Each end of a field gantry rests on its undercarriage through a cross pin, so that one end can rock over uneven soil. Two of these parts hang below a horizontal turret plate and hold the pin's ends. From the pin's axis:

- Turret plate: underside 148 mm above, 720 mm long, weldable
- Pin: 60 mm, fixed here; a keeper plate with two M10 bolts, 30 mm either side and 50 mm above, locks it
- Undercarriage beams: 250 to 350 mm away on both sides, tops 60 mm below
- On one end of the machine, rocking must stop on these beams at about 5°
- On the other, bars 30 mm high lie on the beams and must block rocking, with 0.5 mm of clearance
- Worst load on one part: 33 kN down onto the pin
- Mud and water
- 8 a year

One shape has to serve both ends of the machine, and its lower edge does that. Over the beams the edge lies 29.5 mm below the pin. Above a bare beam that leaves 30.5 mm, which a point 350 mm out uses up at 5°. Above a 30 mm bar it leaves the 0.5 mm asked for.

Around the pin the plate drops to 65 mm below the axis, which keeps 35 mm of steel under the hole. The edge then slopes up, and reaches stop height before the beam begins.

I cut it by laser from 15 mm S355. The pin presses on its hole with 33,000 / (60 × 15) = 37 MPa. The upper edge is 700 mm long, 10 mm short of the turret plate at each end for the weld. Welding would shift two separately finished holes, so the pivot is bored in line through both plates afterwards. The program shows the finished 60 mm hole. The laser must cut it at 56 mm, which leaves 2 mm all round for boring.

CAD program (build123d, mm):

```python
"""Turret cheek. Its lower edge meets the axle beams at the ends of the pitch range."""

from build123d import *

def box(w, h, wall):
    return {"type": "box", "w": w, "h": h, "wall": wall, "r": 2 * wall}


BASE_Z = 620
SLEW_PLATE_T = 20
SLEW_H = 108
SEAT_DEPTH = 3
SLEW_TOP = BASE_Z - SLEW_PLATE_T + SEAT_DEPTH
SLEW_Z, TURRET_T, TURRET_L = SLEW_TOP - SLEW_H, 20, 700
TURRET_Z = SLEW_Z + SEAT_DEPTH - TURRET_T
PIVOT_Z = 330
PIVOT_D = 60
LUG_T = 15
KEEPER_BOLTS = [(-30, 50), (30, 50)]
LOCK_PLAY = 0.5
AXLE_BEAM_TOP = 270
LOCK_BAR = box(60, 30, 4)
UP = (Align.CENTER, Align.CENTER, Align.MIN)


def outline(points, radius=0):
    """A polygon, with its corners rounded."""
    with BuildSketch() as sketch:
        add(Face(Wire.make_polygon(points)))
        if radius:
            fillet(sketch.vertices(), radius)
    return sketch.sketch


def mirrored(half):
    """The points of a right half, then those of the left."""
    return half + [(-x, y) for x, y in reversed(half) if x]


def prism(sketch, z0, z1, plane=Plane.XY, mode=Mode.ADD):
    """A sketch on a plane, from one height over that plane to another."""
    extrude([face.moved(plane.offset(z0).location) for face in sketch.faces()], z1 - z0, dir=plane.z_dir, mode=mode)


def rounds(points, d, z0, z1, plane=Plane.XY, mode=Mode.ADD):
    with Locations(plane):
        with Locations(*[(x, y, min(z0, z1)) for x, y in points]):
            Cylinder(d / 2, abs(z1 - z0), align=UP, mode=mode)


def holes(points, d, z0, z1, plane=Plane.XY):
    rounds(points, d, z0, z1, plane, Mode.SUBTRACT)


MIDDLE = [(0, 0)]

with BuildPart() as p:
    top, stop = TURRET_Z - PIVOT_Z, AXLE_BEAM_TOP + LOCK_BAR["h"] + LOCK_PLAY - PIVOT_Z
    prism(outline(mirrored([(70, -65), (230, stop), (TURRET_L / 2, stop), (TURRET_L / 2, top)])), 0, LUG_T)
    holes(MIDDLE, PIVOT_D, 0, LUG_T)
    holes(KEEPER_BOLTS, 10, 0, LUG_T)

result = p.part
```
